- Keeps the outer ring of a servo motor's rear bearing in its seat, so that the encoder disc on the shaft doesn't shift.
- Datum: flat face round the seat, z = 0, bearing axis at the centre.
- Bearing: 26 mm outside; its outer ring shows a land from radius 11.2 to 13, standing 0.04 to 0.08 mm proud. It must be clamped at either limit.
- Load: 153 N, pushing the ring out of its seat.
- Inside, the inner ring and a circlip turn, within radius 9.
- Screws: three M2.5 on radius 16.6 at 60°, 180° and 300°.
- Room: 1.5 mm high under a lamp holder at 270°; a surrounding wall at radius 20, with bosses in to radius 16.7 at 0°, 120° and 240°.
- About 95 °C; 60,000 a year.

The bearing stands proud by an amount that varies, so the retainer has to bend a little each time and keep pressing. That calls for spring steel. A flat plate does the job, pierced and blanked from tempered strip.

It is 1.2 mm thick, which leaves 0.3 mm under the lamp holder. Tightened down, it springs by the 0.04 to 0.08 mm that the bearing stands proud.

The bore is 22.5 mm. It covers the outer ring's land but not the bearing's seal, and clears the circlip by more than 2 mm.

The ring ends at radius 15, inside the three bosses. Ears of 3.2 mm radius reach out only at the screws and stop 0.2 mm short of the wall. Fillets of 2 mm blend them into the ring, where the plate bends.

The part in CadQuery (millimetres):

```python
"""Bearing retainer."""

from math import cos, hypot, radians, sin
import cadquery as cq

LIP_D = 22.5
RETAINER_T, RETAINER_R, RETAINER_SCREW_R, RETAINER_EAR_R, RETAINER_ANGLE = 1.2, 15, 16.6, 3.2, 60
CLEARANCE = {2: 2.4, 2.5: 2.9, 3: 3.4}


def turned(point, degrees):
    """A point in the plane, turned about the origin."""
    c, s = cos(radians(degrees)), sin(radians(degrees))
    return point[0] * c - point[1] * s, point[0] * s + point[1] * c


def around(point, count, start=0):
    """Evenly spaced places round the axis."""
    return [turned(point, start + k * 360 / count) for k in range(count)]


RETAINER_SCREWS = around((RETAINER_SCREW_R, 0), 3, RETAINER_ANGLE)


def in_ear_corner(edge):
    """Whether an upright edge lies where an ear meets the disc."""
    c = edge.Center()
    on_disc = abs(hypot(c.x, c.y) - RETAINER_R) < 1e-4
    on_ear = any(abs(hypot(c.x - x, c.y - y) - RETAINER_EAR_R) < 1e-4 for x, y in RETAINER_SCREWS)
    return on_disc and on_ear


retainer = (
    cq.Workplane("XY")
    .circle(RETAINER_R)
    .extrude(RETAINER_T)
    .pushPoints(RETAINER_SCREWS)
    .circle(RETAINER_EAR_R)
    .extrude(RETAINER_T)
    .edges("|Z")
    .filter(in_ear_corner)
    .fillet(2)
    .pushPoints([(0, 0)])
    .circle(LIP_D / 2)
    .cutThruAll()
    .pushPoints(RETAINER_SCREWS)
    .circle(CLEARANCE[2.5] / 2)
    .cutThruAll()
)

result = retainer
```
